This part locks a cable plug into its receptacle and lets go under a thumb. One per plug, 50,000 a year, dry air at 0 to 70 °C.

Sizes in mm from the stop face (plus forward) and the card's middle. The receptacle catches at 2.42 either side of centre, bearing at +1.7, with 25 N on each. Catch tops: 4.13 or higher locked, 3.83 or lower released. Nothing may pass 6.43.

The nylon body offers a channel 7.2 wide, floor 1.39, from -0.1 to +5.4; side grooves 8.8 wide, 1.39 to 1.71 high, ahead of +3.2; thrust walls at +3.2 in a pocket 9.9 wide; ledges at 3.73 over slots 7.2 wide, -0.9 to -0.1, floor 2.5; a seat at 1.49 with a locking step at -0.1; and a well 5.8 wide back to -8.8, floor 2.5. It goes in from above, 0.8 behind home, then forward. A thumb may press with 20 N.

Catch, spring and pad can all come from one strip, so I fold the latch from 0.22 stainless 301 in a progressive die. Inside radii are 0.9, four thicknesses.

A foot lies on the seat and turns through a hairpin, 2.24 high, into the plate. Wings on the foot hold it in the grooves. Ears under the ledges fix the plate's height and can drop 1.01, which turns the arm by about 11 degrees. A latch formed to the shape in which it sits has nothing pressing its ears up: half a degree too closed, and the tabs lose the 0.02 they have over the lowest locked height. So I form the hairpin 3 degrees more open, and the program draws the latch free. Its ears then stand about 0.25 higher than they sit, and its grip ribs reach 6.9. Whoever fits it presses the pad down while sliding it forward, and the ledges hold it at the heights given here. A full press closes the hairpin by about 14 degrees from free.

The two tabs top out at 4.15. They curl up sideways, so the receptacle pulls along a 1.5 root: 25 / (1.5 x 0.22) = 76 MPa mean shear. Skirts folded down beside them stiffen the plate and pass the pull to the thrust walls, so the hairpin is spared.

A 60 degree ramp leads to a pad 5.4 wide at 6.2, with two grip ribs 0.2 high, just under the limit. A 20 N thumb leaves little or no margin against yield and has to be tested.

The part in FreeCAD (millimetres):

```python
"""SlimSAS latch, drawn free, as the die forms it: its hairpin is 3 degrees more open than it sits in the body."""

import FreeCAD as App
import Part
from FreeCAD import Vector
from math import cos, radians, sin, tan

PLAY = 0.1
STRIP, BEND = 0.22, 0.9
RADIUS, OUTSIDE = BEND + STRIP / 2, BEND + STRIP
PAD_WIDTH, ARM, RAMP = 5.4, 9.6, 60
GRIP_RIB, GRIP_PITCH, GRIP_HEIGHT = (3.2, 0.3), 1.05, 0.2  # on the SlimSAS pad
HOME = 0.8
PRELOAD = 3  # degrees by which the hairpin is formed more open than it sits
PUNCH_ROUND = 0.15
TAB_BASE, TAB_TIP = 1.5, 0.25
SKIRT_BACK, SKIRT_DROP = 0.9, 0.4
WING, LIP, LIP_ANGLE = 0.8, 0.25, 45

# The origin is the middle of the card at the stop face; +y is the way in, +z the latch side
front, key, tab_x, tab_y, tab_top = 5.4, 3.73, 2.42, 1.7, 4.15  # body and latch of SFF-8654
pad_top, sole, wing, plate_width, tab_angle = 6.2, 1.49, 3.9, 7, 42

# The latch: its widths, the heights of its levels, then its stations from the front back
half = plate_width / 2
skirt_root, wing_tip = half + PUNCH_ROUND, half + WING
foot, plate = sole + STRIP / 2, key - STRIP / 2
wing_back, post, shoulder = wing - HOME + PLAY, tab_y + TAB_BASE, tab_y - SKIRT_BACK
pocket = shoulder - HOME - PLAY
ear_front, ear_back = pocket - PLAY, pocket - HOME
corner = RADIUS * tan(radians(RAMP / 2))
knee = ear_back - STRIP - corner
brow, tail = knee - (pad_top - key) / tan(radians(RAMP)), tab_y - ARM
roll = tail + OUTSIDE
ribs = (brow - corner + roll) / 2
# A tab is curled up sideways, so that the shroud pulls along its root
turn = radians(tab_angle)
straight = (tab_top - key - BEND * (1 - cos(turn))) / sin(turn)
tab_length, tab_root = RADIUS * turn + straight, tab_x + (OUTSIDE * sin(turn) + straight * cos(turn)) / 2
FOLD, HEEL = front - PLAY / 2 - OUTSIDE, pocket + PLAY


def block(width, back, front, low, high, x=0):
    """A box between two y and two z."""
    return Part.makeBox(width, front - back, high - low, Vector(x - width / 2, back, low))


def trace(origin, across, start, heading, first, *bends):
    """The outline of the bent strip: a first straight along its middle, then bends of (angle, length of the next straight)."""
    (x, y), way = start, radians(heading)
    middle = [(x, y, way)]
    for angle, length in ((0, first), *bends):
        if angle:
            step = radians(angle) / 2
            chord = 2 * RADIUS * sin(abs(step) / 2)
            for _ in range(2):
                x, y = x + chord * cos(way + step / 2), y + chord * sin(way + step / 2)
                way += step
                middle.append((x, y, way))
        x, y = x + length * cos(way), y + length * sin(way)
        middle.append((x, y, way))
    left = [origin + across * (u - STRIP / 2 * sin(a)) + Vector(0, 0, v + STRIP / 2 * cos(a)) for u, v, a in middle]
    right = [origin + across * (u + STRIP / 2 * sin(a)) + Vector(0, 0, v - STRIP / 2 * cos(a)) for u, v, a in middle]
    outline, last = [], right[0]
    for side in (left, right[::-1]):
        outline += [Part.LineSegment(last, side[0]), Part.LineSegment(side[0], side[1])]
        last = side[1]
        for mid, end, far in zip(side[2::3], side[3::3], side[4::3]):
            outline += [Part.Arc(last, mid, end), Part.LineSegment(end, far)]
            last = far
    return Part.Face(Part.Wire([curve.toShape() for curve in outline]))


def tab():
    """The right tab, which catches in the shroud's window."""
    curl = trace(
        Vector(0, tab_y, 0), Vector(1, 0, 0), (tab_root + STRIP, plate), 180, STRIP, (-tab_angle, straight)
    ).extrude(Vector(0, TAB_BASE, 0))
    root = Vector(tab_root - RADIUS * sin(turn / 2), post, plate + RADIUS * (1 - cos(turn / 2)))
    peak = Vector(
        tab_root - RADIUS * sin(turn) - straight * cos(turn),
        tab_y + TAB_TIP,
        plate + RADIUS * (1 - cos(turn)) + straight * sin(turn),
    )
    slope = peak - root
    normal = slope.cross(slope.cross(Vector(0, 1, 0)))
    return curl.common(Part.makeCylinder(5, 5, root, normal))


# its right half
latch = trace(
    Vector(0, 0, 0), Vector(0, 1, 0), (HEEL, foot), 0, FOLD - HEEL,
    (180, FOLD - knee - corner),
    (-RAMP, (pad_top - key) / sin(radians(RAMP)) - 2 * corner),
    (RAMP, brow - corner - roll),
    (LIP_ANGLE, LIP),
).extrude(Vector(half, 0, 0))
latch = latch.fuse(block(wing_tip, wing_back, wing, sole, sole + STRIP, wing_tip / 2))  # wing
# narrows the strip to the pad, and leaves an ear
neck = block(PAD_WIDTH, tail - 1, shoulder, 0, pad_top, PAD_WIDTH)
neck = neck.makeFillet(PUNCH_ROUND, [edge for edge in neck.Edges if abs(edge.tangentAt(edge.FirstParameter).z) > 0.9])
latch = latch.cut(neck)
latch = latch.fuse(block(half, ear_back, ear_front, key - STRIP, key, half / 2))  # ear
# skirt, which stiffens the plate and carries the cable's pull
skirt = trace(
    Vector(0, shoulder, 0), Vector(1, 0, 0), (PAD_WIDTH / 2, plate), 0, skirt_root - PAD_WIDTH / 2, (-90, SKIRT_DROP)
).extrude(Vector(0, post - shoulder, 0))
latch = latch.fuse(skirt)
latch = latch.cut(block(tab_length, tab_y, post, key - STRIP, key, tab_root - tab_length / 2))
latch = latch.fuse(tab())
latch = latch.fuse(latch.mirror(Vector(0, 0, 0), Vector(1, 0, 0))).removeSplitter()


def grip(z):
    """The two grip ribs, standing on height z."""
    reach, top = (GRIP_RIB[0] - GRIP_RIB[1]) / 2, GRIP_RIB[1] / 2
    base = top + GRIP_HEIGHT
    section = Part.makePolygon([
        Vector(-reach, -base, 0),
        Vector(-reach, base, 0),
        Vector(-reach, top, GRIP_HEIGHT),
        Vector(-reach, -top, GRIP_HEIGHT),
        Vector(-reach, -base, 0),
    ])
    bar = Part.Face(section).extrude(Vector(2 * reach, 0, 0))
    ends = [
        Part.makeCone(base, top, GRIP_HEIGHT, Vector(x, 0, 0), Vector(0, 0, 1), 180)
        .rotated(Vector(x, 0, 0), Vector(0, 0, 1), angle)
        for x, angle in ((-reach, 90), (reach, -90))
    ]
    rib = bar.multiFuse(ends).removeSplitter()
    return [rib.translated(Vector(0, ribs + y, z)) for y in (-GRIP_PITCH / 2, GRIP_PITCH / 2)]


def swing(piece):
    """Turns a piece up about the hairpin's axis, from where it sits to where it is formed."""
    return piece.rotated(Vector(0, FOLD, foot + RADIUS), Vector(1, 0, 0), -PRELOAD)


# embossed grip ribs
latch = latch.fuse(grip(pad_top)).cut(grip(pad_top - STRIP)).removeSplitter()

# all sizes above are as the latch sits; now the arm swings up, and takes the place of the bend's last degrees
arm = block(4 * half, tail - 1, FOLD, foot + STRIP, pad_top + 1)
result = latch.cut(swing(arm)).fuse(swing(latch.common(arm))).removeSplitter()
Part.show(result)
```
